One of two legs that carry the beam of a screw-driving robot. Datum: x outward from the inner face, y back from the column's middle, z up from its foot. Keep within x = 40.

- Base wall, z = 0 to 120: M8 at y = ±35, z = 23 and 105; 6 mm dowels at y = ±46, z = 8.
- Beam end, z = 375 to 474: M4 at z = 468.5, y = -42, -11, 14, 50, and at z = 380.5, y = -42, -11, 50; 4 mm dowels at (-26, 468.5) and (26, 380.5).
- Cables, a 19 mm bundle, enter at y = 0, z = 65 and leave at z = 405, each time through a snap bush of 22 mm bore, made for a 24 mm hole and a 3 mm wall here.
- A belt's tensioning screw in the beam is turned from outside at y = -33, z = 415. Its head, 7.6 mm across, stands 1.7 mm into this leg.
- Bumper, M4: y = -51.5, z = 400. An overrun strikes it with 500 N; the other leg shares half.
- Front cover, M4: x = 26, z = 407 and 437. Top cap: M3 at x = 16.5, y = ±22.

400 a year.

The cables enter near the foot and leave at the beam, so I run them inside a hollow 6063 extrusion, 33 x 116 mm and 474 long, anodised.

Two ribs part it into three chambers. The middle one carries the cables. In the outer two the inner wall is 12 mm thick, as a seat for the M8 heads, which go in through 14 mm holes in the outer wall. The other side walls are 3 mm, and the front and rear walls 4 mm, enough for the cover's M4 threads. Round thickenings on the ribs take the cap's screws.

An overrun puts 250 N on this leg, 295 mm above the upper bolts: 74 N m. With the bolt holes taken off, the section modulus there is about 8,800 mm³, so the stress is 8 MPa.

Of each dowel pair, one stands in a round hole and the other in a slot with 0.5 mm each way, so small errors in spacing do not jam. A 9 mm hole passes the key for the belt, and clears the head of its screw by 0.7 mm all round.

The part in CadQuery (millimetres):

```python
"""Left column. Outward is -x here: the brief's x = 33 lies at x = -33."""

import math
import cadquery as cq

BASE_W = 640
BASE_Z = 20  # underside of the frame
SIDE_SLOTS = (23, 105)  # heights of the two T-slots, 8 wide, for 30-series slot nuts
LOOM_D, LOOM_Z = 24, 65  # cable way from the base into the left column
COLUMN_W = 33
COLUMN_D = 116
COLUMN_H = 474
COLUMN_WALL, COLUMN_END, COLUMN_SEAT = 3, 4, 12
COLUMN_BOLT_Y, COLUMN_RIB_Y, COLUMN_GROOVE_Y, COLUMN_LINES = 35, 22, 34, (9, 26.5)
BOLT_ACCESS, SCREW_ACCESS, KEY_ACCESS = 14, 7.5, 9  # holes for the column bolts, the beam screws and the screw that tensions the X belt
COLUMN_DOWEL_Y, COLUMN_DOWEL_Z = 46, 8
TOP_Z = BASE_Z + COLUMN_H
BEAM_H = 99
BEAM_Z = TOP_Z - BEAM_H
BEAM_WEB = -21
BEAM_PORTS = ((-42, 93.5), (-11, 93.5), (14, 93.5), (50, 93.5), (-42, 5.5), (-11, 5.5), (50, 5.5))
BEAM_DOWELS = ((-26, 93.5), (26, 5.5))
BEAM_LOOM_Z = 30
X_COVER_Z = 442
X_COVER_SCREW_X, X_COVER_SCREW_Z = 346, 15
BELT_H = 12
DOWEL_D = 6
X_BELT_Z = 40
X_BUMPER_Y, X_BUMPER_Z = -51.5, 420
PITCH = {3: 0.5, 4: 0.7}
TAP_DRILL = {3: 2.5, 4: 3.3}
CLEARANCE = {4: 4.5, 8: 9}
DRILL_POINT = 118
LEAD_IN = 0.5
SMALL_DOWEL = 4
DOWEL_OUT = 4
DOWEL_SPARE = 1
DOWEL_PLAY = 0.03
DOWEL_DRIFT = 0.5  # the second dowel of a long pair stands in a slot, which leaves it this much each way
LEFT = (-1, 0, 0)
DOWN = (0, 0, -1)
SIDES = (-1, 1)


def turned(*points):
    """A round tool about z, from its half profile."""
    return cq.Workplane("XZ").polyline(points).close().revolve(360, (0, 0, 0), (0, 1, 0))


def point_length(r):
    return r / math.tan(math.radians(DRILL_POINT / 2))


def tapped_blind(m, depth):
    """The room of a blind thread, which enters at the origin and runs along +z. It ends in the drill's point."""
    r = TAP_DRILL[m] / 2
    end = depth + 2.5 * PITCH[m]
    return turned((0, 0), (m / 2, 0), (m / 2, depth), (r, depth), (r, end), (0, end + point_length(r)))


def dowel_hole(d):
    """Reamed hole that slides over a dowel."""
    r = (d + DOWEL_PLAY) / 2
    sink = d / 2 + LEAD_IN
    depth = DOWEL_OUT + DOWEL_SPARE
    return turned((0, 0), (sink, 0), (r, sink - r), (r, depth), (0, depth + point_length(r)))


def dowel_slot(d):
    """The same, drawn out along x."""
    bore = d + DOWEL_PLAY
    sink = d + 2 * LEAD_IN
    depth = DOWEL_OUT + DOWEL_SPARE
    lead_in = cq.Workplane().slot2D(2 * DOWEL_DRIFT + sink, sink).extrude(LEAD_IN, taper=45)
    slot = cq.Workplane().slot2D(2 * DOWEL_DRIFT + bore, bore).extrude(depth)
    point = turned((0, depth), (bore / 2, depth), (0, depth + point_length(bore / 2)))
    return slot.union(lead_in).union(point)


def place(room, at, along, x_dir=None):
    return cq.Workplane(obj=room.val().moved(cq.Location(cq.Plane(at, x_dir, along))))


def hole_and_slot(points, d):
    """For a pair of dowels: the hole places the piece, and the slot, which points at it, keeps it from turning."""
    hole, second = (cq.Vector(*p) for p in points)
    return [place(dowel_hole(d), hole, LEFT), place(dowel_slot(d), second, LEFT, hole - second)]


def cross_holes(d, x, depth, points):
    """Plain holes from x towards the inner face, at these (y, z)."""
    return cq.Workplane("YZ", origin=(x, 0, 0)).pushPoints(points).circle(d / 2).extrude(depth)


def bars(width, depth, points):
    """Upright bars as tall as the column, centred on these (x, y)."""
    return cq.Workplane().pushPoints(points).rect(width, depth).extrude(COLUMN_H)


# Three chambers, and two grooves in the inner face, which lies on x = 0
middle = -COLUMN_W / 2
seat_end = COLUMN_D / 2 - COLUMN_END
post = (
    bars(COLUMN_W, COLUMN_D, [(middle, 0)])
    .edges("|Z")
    .fillet(1.5)
    .cut(bars(COLUMN_W - 2 * COLUMN_WALL, COLUMN_D - 2 * COLUMN_END, [(middle, 0)]))
    .union(bars(COLUMN_SEAT, seat_end - COLUMN_RIB_Y, [(-COLUMN_SEAT / 2, side * (COLUMN_RIB_Y + seat_end) / 2) for side in SIDES]))
    .union(bars(COLUMN_W, 3, [(middle, side * COLUMN_RIB_Y) for side in SIDES]))
    .union(cq.Workplane().pushPoints([(middle, side * COLUMN_RIB_Y) for side in SIDES]).circle(4).extrude(COLUMN_H))
    .cut(bars(2.5, 5, [(-1.25, side * COLUMN_GROOVE_Y) for side in SIDES]))
)
lines = [(-x, side * COLUMN_D / 2) for x in (14, 19) for side in SIDES] + [(-COLUMN_W, side * y) for y in COLUMN_LINES for side in SIDES]
post = post.cut(bars(0.8, 0.8, lines))  # fine lines along the faces

# Column bolts
bolts = [(side * COLUMN_BOLT_Y, z) for side in SIDES for z in SIDE_SLOTS]
post = post.cut(cross_holes(BOLT_ACCESS, -COLUMN_W, COLUMN_WALL, bolts))
post = post.cut(cross_holes(CLEARANCE[8], -COLUMN_SEAT, COLUMN_SEAT, bolts))

# The beam's screws: they bear on the inner wall in the middle chamber, or on the seats in the outer ones
beam = BEAM_Z - BASE_Z
screws = [(y, beam + z) for y, z in BEAM_PORTS]
post = post.cut(cross_holes(SCREW_ACCESS, -COLUMN_W, COLUMN_WALL, screws))
post = post.cut(cross_holes(CLEARANCE[4], -COLUMN_WALL, COLUMN_WALL, [p for p in screws if abs(p[0]) <= COLUMN_RIB_Y]))
post = post.cut(cross_holes(CLEARANCE[4], -COLUMN_SEAT, COLUMN_SEAT, [p for p in screws if abs(p[0]) > COLUMN_RIB_Y]))

# Cable ways, and the way to the screw that tensions the X belt
post = post.cut(cross_holes(LOOM_D, -COLUMN_WALL, COLUMN_WALL, [(0, LOOM_Z), (0, beam + BEAM_LOOM_Z)]))
post = post.cut(cross_holes(KEY_ACCESS, -COLUMN_W, COLUMN_W, [(BEAM_WEB - BELT_H, beam + X_BELT_Z)]))

# X bumper
post = post.cut(place(tapped_blind(4, 7), (0, X_BUMPER_Y, X_BUMPER_Z - BASE_Z), LEFT))

# They take the dowels of the base's side and of the beam
for room in [
    *hole_and_slot([(0, side * COLUMN_DOWEL_Y, COLUMN_DOWEL_Z) for side in SIDES], DOWEL_D),
    *hole_and_slot([(0, y, beam + z) for y, z in BEAM_DOWELS], SMALL_DOWEL),
]:
    post = post.cut(room)

# Threads for the X cover, M4
cover_screws = [(BASE_W / 2 - X_COVER_SCREW_X, X_COVER_Z - BASE_Z + side * X_COVER_SCREW_Z) for side in SIDES]
post = post.cut(
    cq.Workplane("XZ", origin=(0, -COLUMN_D / 2, 0)).pushPoints(cover_screws).circle(4 / 2).extrude(-COLUMN_END)
)

# Threads in the top of the ribs
for side in SIDES:
    post = post.cut(place(tapped_blind(3, 8), (middle, side * COLUMN_RIB_Y, COLUMN_H), DOWN))

result = post
```
